- Front corner post for the base of a wafer dryer's cabinet frame. One design serves left and right.
- Datum: centre of the foot, which stands on a caster plate.
- Top: a 30 mm square post continues upward, leaning 10° to the rear. The two axes meet 450.6 mm above the datum.
- Rear face: 30 mm square side rails meet it, centred at 15 and 424 mm.
- Inner face: a 30 mm cross member at 15 mm, and a diagonal brace that takes the sideways shear.
- Front face: a removable panel, held by M6 screws on the centreline at 46 and 403 mm. 
- Load: 1,690 N of compression. That is a quarter of 290 kg (711 N) plus the share of a 500 N sideways pull at 1.95 m (975 N m / 0.498 m / 2 = 979 N).
- Cleanroom; deionized water may drip on it. No rust or flaking paint.
- 120 a year.

The post has to carry 1,690 N, meet a leaning post and hold a panel that comes off. It is sawn from 30 x 3 mm square tube in 304, which resists the dripping water without paint and welds to the rails.

- **Top cut:** it slopes 5°, half of the 10° bend. With the same cut on the post above, both ends have the same outline and the weld runs round matching edges.
- **Panel screws:** an M6 thread tapped in the 3 mm wall would have only three turns, and no nut can be held inside. Two 9 mm holes with a small countersink therefore take blind rivet nuts.
- **Strength:** the tube has 311 mm² of section, and 284 mm² across a hole. 1,690 / 284 = 6 MPa, so the load doesn't decide the wall.
- **Left and right:** both holes lie on the centreline, so the same post fits either side.

CAD program (CadQuery, mm):

```python
"""Knee post."""

import math
import cadquery as cq

TILT = 10
KNEE_Z = 565
PANEL_T = 12
MITRE = math.tan(math.radians(TILT / 2))
TUBE = 30
TUBE_WALL = 3
TUBE_R = 4
POST_Y = PANEL_T + TUBE / 2
CASTER_H, CASTER_PLATE_T = 104, 8
FRAME_Z = CASTER_H + CASTER_PLATE_T
POST_KNEE_Z = KNEE_Z - POST_Y * MITRE
BASE_SCREW_Z = (158, 515)
RIVET_NUT, RIVET_NUT_HEAD = {4: (6, 11, 5.5), 5: (7, 13, 5.5), 6: (9, 15, 6)}, 0.5  # hole, length, and depth at which the thread starts


def square_tube(length):
    """Frame tube along Z, its top mitred toward +Y."""
    bore = (
        cq.Workplane("XY")
        .rect(TUBE - 2 * TUBE_WALL, TUBE - 2 * TUBE_WALL)
        .extrude(length + TUBE)
        .edges("|Z")
        .fillet(TUBE_R - TUBE_WALL)
    )
    above_mitre = (
        cq.Workplane("YZ")
        .polyline([
            (-TUBE, length + TUBE * MITRE),
            (TUBE, length - TUBE * MITRE),
            (TUBE, length + 2 * TUBE),
            (-TUBE, length + 2 * TUBE),
        ])
        .close()
        .extrude(TUBE, both=True)
    )
    return (
        cq.Workplane("XY")
        .rect(TUBE, TUBE)
        .extrude(length + TUBE)
        .edges("|Z")
        .fillet(TUBE_R)
        .cut(bore)
        .cut(above_mitre)
    )


def rivet_nut_holes(tube, places, d=6):
    """Holes for countersunk rivet nuts in the -Y wall of a tube."""
    hole = RIVET_NUT[d][0]
    return (
        tube.copyWorkplane(cq.Workplane("XZ", origin=(0, -TUBE / 2, 0)))
        .pushPoints([(0, z) for z in places])
        .cskHole(hole, hole + 2 * RIVET_NUT_HEAD, 90, depth=2 * TUBE_WALL)
    )


post = square_tube(POST_KNEE_Z - FRAME_Z)
post = rivet_nut_holes(post, [z - FRAME_Z for z in BASE_SCREW_Z])

result = post
```
